A small permanent-magnet generator at the end of an alternator's shaft powers the voltage regulator. Design the magnetic core of its stationary half.

1. The magnet ring turns inside it: 138 mm across, 40 mm long, eight poles, 1,800 rpm. Keep 1.5 mm of air all round.
2. The core carries a three-phase winding for about 200 V and 3 A, made of coils that each go round one tooth.
3. It is held against four posts, 16 mm across, on a 196 mm circle at 45, 135, 225 and 315 degrees. An M6 screw passes through the core into each.
4. A cover leaves a space 265 mm across.
5. Cooling air is open to the weather's humidity but not to rain.
6. 300 cores a year.

Eight poles at 1,800 rpm reverse the iron's field at 120 Hz, so a solid ring would heat up. The core is a stack of 0.5 mm M400-50A sheets, 40 mm long to match the magnet. That is 80 sheets a core and 24,000 a year, enough for a stamping tool. The sheets interlock, so the stack needs no weld.

The bore is 138 + 2 x 1.5 = 141 mm. Twelve slots give four tooth coils to each phase. They are 14 mm wide and open at full width to the bore, so the coil sides can be laid straight in.

The slots end at 86 mm radius. The outside is 210 mm across, which leaves 19 mm of iron behind them and fits the cover.

The four 6.6 mm screw holes fall midway between slots, behind teeth, with 3.7 mm of iron outside them.

CAD program (FreeCAD, mm):

```python
"""Pilot stator core."""

import math
import FreeCAD as App
import Part
from FreeCAD import Vector

# A slotted stack
length = 40
outside = 210
bore = 141
slots = 12
slot_w = 14
slot_r = (68, 86)

PILOT_CIRCLE = 196
FRONT = Vector(1, 0, 0)


def polar(radius, degrees):
    return radius * math.cos(math.radians(degrees)), radius * math.sin(math.radians(degrees))


def circle_of(count, d, start=0):
    return [polar(d / 2, start + 360 * k / count) for k in range(count)]


fixings = circle_of(4, PILOT_CIRCLE, 45)
fixing_d = 6.6

stack = Part.makeCylinder(outside / 2, length, Vector(0, 0, 0), FRONT)
stack = stack.cut(Part.makeCylinder(bore / 2, length, Vector(0, 0, 0), FRONT))

slot = Part.makeBox(length, slot_r[1] - slot_r[0], slot_w, Vector(0, slot_r[0], -slot_w / 2))
stack = stack.cut([slot.rotated(Vector(0, 0, 0), FRONT, 360 * k / slots) for k in range(slots)])

stack = stack.cut([Part.makeCylinder(fixing_d / 2, length, Vector(0, y, z), FRONT) for y, z in fixings])

result = stack
Part.show(result)
```
